A small motor turns the oil valve of a prosthetic knee through 100°. If the current fails, something must turn the valve back to its first stop, here called shut, where the knee resists bending.

- Room: a cup 20.6 mm across inside and 5.8 mm high, between its floor and the valve hub's flange. The hub's drum, 10.4 mm across, fills the middle.
- Hub pin: 2 mm diameter at radius 8.2 mm, reaching 1.7 mm down from the flange.
- Fixed pin: 2 mm diameter at radius 9.2 mm, standing 2.5 mm up from the floor. With the valve shut it is 132° clockwise from the hub pin, seen from the flange.
- The valve opens clockwise, seen the same way.
- Torque: at least 15 N mm when shut, and no more than 40 when open, as the motor is rated at 45.
- 400 a year.

A torsion spring round the drum uses the only free room. It is coiled left-handed, so that opening the valve winds it tighter and does not unwind it.

Wire of 0.7 mm on a mean diameter of 13 mm with 6.5 turns gives 206,000 × 0.7⁴ / (64 × 13 × 6.5) = 9.1 N mm per radian. Wound 105° at assembly it pulls 17 N mm with the valve shut, and 33 with it open. The wire then sees about 970 MPa, which spring steel of this size bears.

The 13 mm and the 6.5 turns hold as fitted, with the valve shut. Made to that shape it would pull nothing with the valve shut and only 16 N mm with it open, so it is coiled 105° slacker, and the program draws it so: 6.21 turns on a mean diameter of 13.6 mm. Opening draws the coil in: at the far stop it is 11.8 mm inside, still 0.7 mm a side clear of the drum. At a pitch of 0.79 mm the coil is 5.6 mm high in the 5.8 mm room. Winding closes the pitch to 0.72 mm at the far stop, where the turns still don't touch.

Both ends leave as straight tangents 6 mm long. With the valve shut, the pins touch them 2.4 and 4.8 mm from the coil, so no hooks need bending.

CAD program (CadQuery, mm):

```python
"""Return spring, drawn as coiled, before it is wound and fitted. z is the valve's axis: the cup's floor lies at -22.6, the hub's flange at -16.8."""

import math
import cadquery as cq

VALVE_PIN_D = 2
VALVE_PIN_R = 8.2
VALVE_PIN_ANGLE = 140
RETURN_WIRE = 0.7
RETURN_PRELOAD = 105  # degrees that it is wound at assembly
FITTED_R, FITTED_TURNS, FITTED_PITCH = 6.5, 6.5, 0.75  # with the valve shut
RETURN_TURNS = FITTED_TURNS - RETURN_PRELOAD / 360
RETURN_R = FITTED_R * FITTED_TURNS / RETURN_TURNS  # winding keeps the wire's length
RETURN_PITCH = FITTED_PITCH * FITTED_TURNS / RETURN_TURNS  # and the coil's height
RETURN_LEG = 6
RETURN_Z = -22.15
RETURN_LAG = math.degrees(math.acos((RETURN_R + (RETURN_WIRE + VALVE_PIN_D) / 2) / VALVE_PIN_R))  # from where a leg leaves the coil to its pin
RETURN_FROM = VALVE_PIN_ANGLE + RETURN_LAG + 360 * RETURN_TURNS


def return_coil():
    """The return spring's centre line: leg, left-hand coil, leg."""
    helix = cq.Wire.makeHelix(
        RETURN_PITCH,
        RETURN_TURNS * RETURN_PITCH,
        RETURN_R,
        center=cq.Vector(0, 0, RETURN_Z),
        lefthand=True,
    )
    coil = helix.moved(cq.Location((0, 0, 0), (0, 0, 1), RETURN_FROM)).Edges()[0]
    start, end = coil.positionAt(0), coil.positionAt(1)
    first_leg = cq.Edge.makeLine(start - coil.tangentAt(0) * RETURN_LEG, start)
    last_leg = cq.Edge.makeLine(end, end + coil.tangentAt(1) * RETURN_LEG)
    return cq.Wire.assembleEdges([first_leg, coil, last_leg])


path = return_coil()
result = (
    cq.Workplane(cq.Plane(origin=path.positionAt(0), normal=path.tangentAt(0)))
    .circle(RETURN_WIRE / 2)
    .sweep(path, isFrenet=True, transition="transformed")
)
```
